This spindle turns the table of a rotary axis, endlessly and without play. Heights are from the middle of its drive wheel.
- Crossed roller bearing: 90 mm bore, from 34 to 50.
- Drive wheel: comes on from below and seats at 10. Its hub, 90 mm inside, reaches up to the bearing and nips the inner ring. Ten M8 screws and two 8 mm dowels share a 73 mm circle.
- Clamp discs under the wheel: 55.5 mm bore.
- Lip seals: 100 mm shaft at 52 to 64, 55 mm shaft at −86 to −76.
- Faceplate: seats at 70, centred on 100 mm. Four M10 screws on 76 mm; two 8 mm dowels on 84 mm, placed within 0.01.
- Customers' clamping gear: a clear 40 mm hole, and a 55 mm centring bore 15 deep at the top.
- Load: 10,800 N down; 700 Nm from faceplate to wheel when locked.
- Oil inside, coolant above.
- 300 a year.

The seats for bearing, wheel and faceplate are on one piece, stepped from 100 mm at the nose to 90 and then 55 mm at the tail. It slides into its bearing from above, and the wheel follows from below.

The nose's shoulder rests on the bearing. With its chamfer it is 98 mm across, so 10,800 / (π/4 × (98² − 90²)) = 9.1 MPa. Bearing and wheel hub share one ground seat of 89.998 mm, which leaves 0.002 mm of play. Bearing bores vary by more than that, so each spindle and its wheel are ground to their own gauged bearing, and the three stay a set. The locked torque leaves at the wheel's face: 700 / 0.0365 = 19.2 kN, or 1.9 kN for each of ten screws. The tail below carries only seal drag, so a 7.5 mm wall is enough round the 40 mm hole.

I turn it from 42CrMo4, drill it and nitride it. Nitriding needs no quench, so the long bore stays straight, and it gives the seals a hard surface. Seats are then ground, and the faceplate's dowel holes jig ground, as drilling would not hold 0.01 mm.

CAD program (OpenSCAD, mm):

```openscad
// Spindle.

$fn = 96;

FIT = 0.04;
PITCH = [[8, 1.25], [10, 1.5]];
CORE = [[8, 6.8], [10, 8.5]];
TAP_DEPTH = 19;  // M8
PIN_D = 8;
PIN_IN = 11;
BACK = -86;
BEARING_Z = 34;
BEARING_W = 16;
NOSE = 70;
BEARING_TOP = BEARING_Z + BEARING_W;
TAIL = BACK - 1;
TAIL_D = 55;
BEARING_BORE = 90;
NOSE_D = 100;
WHEEL_SEAT = 10;
SEAT_PLAY = 0.002;
TAIL_FIT = TAIL_D - FIT;
SEAT_FIT = BEARING_BORE - SEAT_PLAY;
NOSE_BORE = 55;
THROUGH_BORE = 40;
NOSE_TAP = 15;
SLOT_START = 42;
eps = 0.01;

function polar(r, angle) = [r * cos(angle), r * sin(angle)];

function circle_of(d, count, start = 0) =
    [for (i = [0 : count - 1]) polar(d / 2, start + 360 * i / count)];

NOSE_SCREWS = circle_of(76, 4, 45);
WHEEL_HOLES = circle_of(73, 12);
NOSE_PINS = circle_of(2 * SLOT_START, 2);
WHEEL_PINS = [for (i = [0 : 11]) if (i % 6 == 0) WHEEL_HOLES[i]];
WHEEL_SCREWS = [for (i = [0 : 11]) if (i % 6 != 0) WHEEL_HOLES[i]];

// The point at a distance from a towards b.
function toward(a, b, distance) = a + distance * (b - a) / norm(b - a);

// Half section of a turned piece; each corner is [diameter, z] or [diameter, z, chamfer].
module section(corners) {
    n = len(corners);
    p = [for (c = corners) [c[0] / 2, c[1]]];
    polygon([
        for (i = [0 : n - 1])
            each len(corners[i]) == 3
                ? [toward(p[i], p[(i + n - 1) % n], corners[i][2]),
                   toward(p[i], p[(i + 1) % n], corners[i][2])]
                : [p[i]]
    ]);
}

module at(points, z = 0) {
    for (p = points) translate([p[0], p[1], z]) children();
}

module under(points, z) {
    at(points, z) rotate([180, 0, 0]) children();
}

module drill(d, depth) {
    translate([0, 0, -depth]) cylinder(d = d, h = depth + eps);
}

function core_depth(d, depth) = depth + 3 * lookup(d, PITCH);

module tap(d, depth) {
    drill(d, depth);
    drill(lookup(d, CORE), core_depth(d, depth));
}

// Tail, the shoulder to which the wheel is bolted and dowelled, one seat for wheel and bearing, then the nose.
module main_shaft() {
    difference() {
        rotate_extrude($fn = 192)
            section([
                [THROUGH_BORE, TAIL, 1], [TAIL_FIT, TAIL, 1],
                [TAIL_FIT, WHEEL_SEAT], [SEAT_FIT, WHEEL_SEAT, 1],
                [SEAT_FIT, BEARING_TOP], [NOSE_D, BEARING_TOP, 1],
                [NOSE_D, NOSE, 1], [NOSE_BORE, NOSE, 0.5],
                [NOSE_BORE, NOSE - 15], [THROUGH_BORE, NOSE - 15]
            ]);
        under(WHEEL_SCREWS, WHEEL_SEAT) tap(8, TAP_DEPTH);
        under(WHEEL_PINS, WHEEL_SEAT) drill(PIN_D, PIN_IN + 1);
    }
}

module spindle() {
    difference() {
        main_shaft();
        at(NOSE_SCREWS, NOSE) tap(10, NOSE_TAP);
        at(NOSE_PINS, NOSE) drill(PIN_D, PIN_IN + 1);
    }
}

spindle();
```
